Dust must not get under the two side covers of a robot's forearm. Design the seal between cover and casting; one per cover makes 800 a year.

Measure x from the rim's straight rear edge, y from its middle line. The rim is ±47 at x = 0 and ±49 at x = 113, then narrows to a round end of radius 41 centred at x = 213. The casting offers a land 5 mm wide along the flanks; the cover's wall is 2.5 mm. Screws in 5 mm sleeves pass at (6, ±42), (121, ±43.5) and (206, ±37.5), and the sleeves hold the gap at 1 mm. Round each sleeve both parts have a boss, flush with the land and the rim: 11 mm across on the casting, 10.6 mm on the cover.

The cover has a rough moulding mark, 4 mm wide, under its rim at (121, -49). The seal must not ride on it. Fitters will not look which way up it goes.

The gap is fixed at 1 mm, so closed-cell foam of 1.5 mm is squeezed by a third: enough to seal under a light plastic cover without bowing it. A steel-rule die cuts the whole outline and its holes in one stroke.

The band is 4.2 mm wide and starts 0.3 mm inside the rim's edge, so that it does not show. At each sleeve it widens to a 9.6 mm land with a 5 mm hole.

At the moulding mark the hole opens to the edge through a notch 5 mm wide, and the 4 mm mark stands free in it. The foam still passes behind the sleeve, 2.3 mm wide, so the seal is unbroken. The same notch is cut on the opposite side. That makes the gasket symmetrical, and it fits either way up.

The part in CadQuery (millimetres):

```python
"""Forearm gasket, flat on z = 0. The rim's rear edge, x = 0 in the brief, lies at x = 152 here."""

import math
import cadquery as cq

FORE_L = 365
GASKET_SHEET = 1.5


def polar(r, angle):
    return r * math.cos(math.radians(angle)), r * math.sin(math.radians(angle))


def paired(spots):
    return [(x, y * way) for x, y in spots for way in ((1, -1) if y else (1,))]


FORE_X = 149
FORE_COVER_RIM = (FORE_X + 3, 47, 49, 41)  # start, half depth there and at the belly, radius at the wrist
FORE_BELLY_X = 265
FORE_SCREWS = paired([(158, 42), (273, 43.5), (358, 37.5)])
LIMITER_D = 5
FORE_GATE = (FORE_SCREWS[2][0], -FORE_COVER_RIM[2])
GATE_NOTCH = 5.5


def forearm_plate(sizes, grow=0, corner=5):
    start, root, belly, end = sizes[0] - grow, *(v + grow for v in sizes[1:])
    tip, mid = polar(end, 81), polar(end, 40.5)
    return (
        cq.Workplane("XY")
        .moveTo(start, 0)
        .lineTo(start, root)
        .lineTo(FORE_BELLY_X, belly)
        .tangentArcPoint((FORE_L + tip[0], tip[1]), relative=False)
        .threePointArc((FORE_L + mid[0], mid[1]), (FORE_L + end, 0))
        .close()
        .extrude(GASKET_SHEET)
        .mirror("XZ", union=True)
        .edges("|Z")
        .edges("<X")
        .fillet(corner + min(grow, 0) * 0.6)
    )


rim = FORE_COVER_RIM
width = 4.5
screws = FORE_SCREWS
lug_d = 9.6
gate = FORE_GATE

outer, inner = forearm_plate(rim, -0.3), forearm_plate(rim, -width)
lugs = cq.Workplane("XY").pushPoints(screws).circle(lug_d / 2).extrude(GASKET_SHEET)
holes = (
    cq.Workplane("XY")
    .pushPoints([spot for spot in screws if spot[0] != gate[0]])
    .circle(LIMITER_D / 2)
    .extrude(GASKET_SHEET)
)
# the screw holes at the gate open out through the rim
notches = (
    cq.Workplane("XY")
    .pushPoints(paired([gate]))
    .slot2D(2 * GATE_NOTCH + LIMITER_D, LIMITER_D, 90)
    .extrude(GASKET_SHEET)
)

result = outer.cut(inner).union(lugs).intersect(outer).cut(holes).cut(notches)
```
